- Lowest plate of a small racing quadcopter. Four arms lie on it, and the battery hangs under it.
- Datum: plate centre. The arms run out along the four diagonals, about 9 mm wide at the root, with their points meeting at the centre.
- M3 screws enter from below on a 20 mm square and a 32 mm square, each tightened to 1,330 N.
- A second plate lies on top of the arms. Its edge passes 13.5 mm from the centre on each of the four sides, curving outward to lugs of 3.5 mm radius on the 32 mm square.
- A 15 mm battery strap must come up close past that edge, on either pair of opposite sides, and must not slip off outward.
- Worst load: 100 N upward at one motor, 95 mm out on its arm.
- Wet grass, crashes; it may bend but not splinter. Every gram counts.
- 120 a year.

The plate has to support four arm roots and hold a strap, with little metal. It is routed from 2 mm 7075-T6, which bends rather than splinters, and anodised against damp.

A 48 mm square with 4 mm corners reaches 32 mm out along each diagonal, so it backs the arms well past the outer screws. Under a 5.7 mm screw head the clamp load presses with 1,330 / 15.3 = 87 MPa, far below yield.

Each side has a D-shaped window. Its inner edge follows the upper plate's curve, and its outer edge leaves a straight brace 3 mm wide that keeps the strap in. The window is 7.5 mm deep at the middle and about 6 mm at the strap's edges. Four windows let the battery lie either way.

An 18 mm hole under the arm points saves 1.4 g and stays 3.5 mm clear of the inner screw holes. Edges are chamfered 0.2 mm for the strap.

CAD program (build123d, mm):

```python
"""Bottom plate."""

from build123d import *

M3_CLEAR = 3.2
STACK_PITCH = 20  # 20 x 20 M3 flight controller standard
POST_PITCH = 32
PLATE_EDGE = 0.2  # chamfer for straps and wires
PLATE_T = 2
EAR_R = 3.5
MID_SIDE = 13.5  # from the centre to each hollow side
BOTTOM_W = 48
BOTTOM_CORNER_R = 4  # under the arms
BRACE_W = 3
STRAP_WINDOW_R = 1.5
BOTTOM_WINDOW_D = 18  # under the arms' roots
CORNERS = ((1, 1), (-1, 1), (-1, -1), (1, -1))
STACK_XY = [(x * STACK_PITCH / 2, y * STACK_PITCH / 2) for x, y in CORNERS]
POST_XY = [(x * POST_PITCH / 2, y * POST_PITCH / 2) for x, y in CORNERS]


def face_edges(part):
    """The edges of a flat piece's lower and upper face."""
    faces = part.faces().sort_by(Axis.Z)
    return faces[0].edges() + faces[-1].edges()


def hollow_radius(side):
    """Radius of the hollow side that touches two ears and passes this far from the centre."""
    half = POST_PITCH / 2
    drop = half - side
    return (half**2 + drop**2 - EAR_R**2) / (2 * (EAR_R + drop))


def bottom_outline():
    with BuildSketch() as outline:
        RectangleRounded(BOTTOM_W, BOTTOM_W, BOTTOM_CORNER_R)
    return outline.sketch


def strap_window():
    """Between the mid plate's hollow side and a straight brace. A 15 battery strap passes here and over the mid plate."""
    radius = hollow_radius(MID_SIDE)
    with BuildSketch() as window:
        with Locations((MID_SIDE + radius, 0)):
            Circle(radius)
        Rectangle(BOTTOM_W - 2 * BRACE_W, BOTTOM_W, mode=Mode.INTERSECT)
        fillet(vertices(), STRAP_WINDOW_R)
    return window.sketch


with BuildPart() as plate:
    extrude(bottom_outline(), PLATE_T)
    with BuildSketch():
        with PolarLocations(0, len(CORNERS)):
            add(strap_window())
        Circle(BOTTOM_WINDOW_D / 2)
    extrude(amount=PLATE_T, mode=Mode.SUBTRACT)
    with Locations(STACK_XY + POST_XY):
        Hole(M3_CLEAR / 2)
    chamfer(face_edges(plate), PLATE_EDGE)

result = plate.part
```
